- Rocking lever that tilts a light instrument arm, set by a thumbscrew.
- Datum: pivot axis; x ahead, z up, lever level.
- Pivot: hardened 2.5 mm pin across a fork 9.6 mm wide.
- Thumbscrew: domed steel end, pressing down about 9 mm ahead with up to 27 N.
- Return spring: 4.8 mm outside, about 11.4 mm long with the nose 5° down, pressing down with 19 to 31 N over the motion, 8 mm behind. Its upper end is at z = 9.5.
- Side play: a 4.4 mm plunger and its spring, together 8.4 mm long, push sideways from the lever against one cheek with 25 N.
- Arm: an upright stands on a flat at z = 4, 26.6 mm ahead, and swivels there. The arm weighs under 1 N.
- Motion: 10° nose down to 3.5° nose up.
- Room: fork roof at z = 6.2, rear wall 15.8 mm behind.
- Room air. 300 a year.

A straight bar, 41 × 9.5 × 8 mm, reaches all the points asked for. It is milled from 6061-T6 and black anodised, with the fits masked.

- **Width:** 0.1 mm of play in the fork lets it rock. The plunger, in a 4.5 mm bore 8.3 mm deep, holds the opposite flank against its cheek.
- **Anvil:** the screw's dome would dent aluminium, so a hardened 3 mm pin is pressed into a 2.97 mm hole under it.
- **Spring seat, 6 mm across, 6.5 mm deep:** the depth makes room for the spring's length. The 0.6 mm around it keeps the coils of a central spring off the edge only to about 6° nose down. At 10° the mouth has moved 6.5 sin 10° = 1.1 mm ahead of the floor, and the coils press on the rear edge by up to about 0.4 mm. That edge is drawn sharp and must be rounded by 0.3 mm, so that it doesn't scrape them.
- **Tail, 11.8 mm:** at 10° nose down its top rises to 11.8 sin 10° + 4 cos 10° = 6.0 mm, just under the roof.
- **Nose:** an M3 thread takes the upright's screw.

Bending is greatest at the pivot hole: 31 × 8 / 98 mm³ = 2.5 MPa. Stiffness and wear matter here, not strength.

CAD program (CadQuery, mm):

```python
"""Lever. Its nose points to -x, against the brief's x."""

import cadquery as cq

THRUST_SEAT = 2.97
DOWEL_SLIP = 2.52
LEVER_W = 9.5
LEVER_H = 8
LEVER_NOSE = 29.2
LEVER_R = 1.5
LEVER_TAIL = 11.8
SEAT_D = 6
SEAT_X = 8
LEVER_SEAT = 6.5
PLUNGER_BORE, PLUNGER_DEPTH, PLUNGER_X, PLUNGER_Z = 4.5, 8.3, -4.2, 0.5
ANVIL_X = -8.8  # a hard pin under the thumbscrew
UPRIGHT_X = -26.6

lever_eye = (
    cq.Workplane("XZ", origin=(0, LEVER_W / 2, 0))
    .circle(DOWEL_SLIP / 2)
    .extrude(LEVER_W)
)
plunger_hole = (
    cq.Workplane("XZ", origin=(PLUNGER_X, LEVER_W / 2, PLUNGER_Z))
    .circle(PLUNGER_BORE / 2)
    .extrude(PLUNGER_DEPTH)
)

lever = (
    cq.Workplane("XY", origin=((LEVER_TAIL - LEVER_NOSE) / 2, 0, 0))
    .box(LEVER_NOSE + LEVER_TAIL, LEVER_W, LEVER_H)
    .edges("|Z and <X")
    .fillet(LEVER_R)
    .cut(lever_eye)
    .cut(plunger_hole)
    .faces(">Z")
    .workplane(origin=(ANVIL_X, 0, 0))
    .hole(THRUST_SEAT)
    .faces(">Z")
    .workplane(origin=(SEAT_X, 0, 0))
    .hole(SEAT_D, LEVER_SEAT)
    .faces(">Z")
    .workplane(origin=(UPRIGHT_X, 0, 0))
    .hole(3)
)

result = lever
```
